- Carries a spray nozzle below a drone's motor pod. Datum: the pod's cover; distances run down the stem's axis.
- Above: a flexible hose coupling, bore 15.6 mm, ending at 62 mm. Its upper part is filled down to 34 mm.
- Below: a nozzle body with a 16.1 mm bore that pinches the lowest 12 mm. Its hose port, 11 mm across, stands up 6 mm inside.
- The nozzle body's seat should lie at least 130 mm down.
- A 6 mm liquid hose comes from the drone's centre, enters from that side and runs down inside to the port. A fitter must be able to draw it out at the bottom.
- It strikes crop stems now and then; the coupling yields.
- Crop chemicals. 1,800 a year.

The hose carries the liquid, so the stem only has to hold the nozzle and guide the hose. A tube does both. With 16 mm outside it stretches the 15.6 mm coupling by 0.4 mm and slides into the nozzle body. A 1 mm wall leaves a 14 mm bore, which clears the 11 mm port.

It is 110 mm long, from 40 to 150 mm below the pod. The coupling grips the top 22 mm, and the nozzle sits well below the 130 mm asked for.

The hose enters by a slot, 18 x 7 mm, in the wall that faces the drone's centre. Its length lets the 6 mm hose come in at a slant. It starts 5 mm below the coupling, so the grip stays whole.

The stem is sawn from 6061-T6 tube, slotted on the mill and anodised.

The part in CadQuery (millimetres):

```python
"""Stem. z = 0 is its lower end, 150 mm below the pod's cover, and z points up; the drone's centre lies toward -x."""

import cadquery as cq

STEM_D = 16
STEM_WALL = 1
STEM_FROM = 40
STEM_TO = 150
STEM_SLOT = (76, 18, 7)

STEM_L = STEM_TO - STEM_FROM

stem = cq.Workplane("XY").circle(STEM_D / 2).circle(STEM_D / 2 - STEM_WALL).extrude(STEM_L)

slot = (  # the hose enters here
    cq.Workplane("YZ")
    .center(0, STEM_TO - STEM_SLOT[0])
    .slot2D(*STEM_SLOT[1:], angle=90)
    .extrude(-STEM_D)
)

result = stem.cut(slot)
```
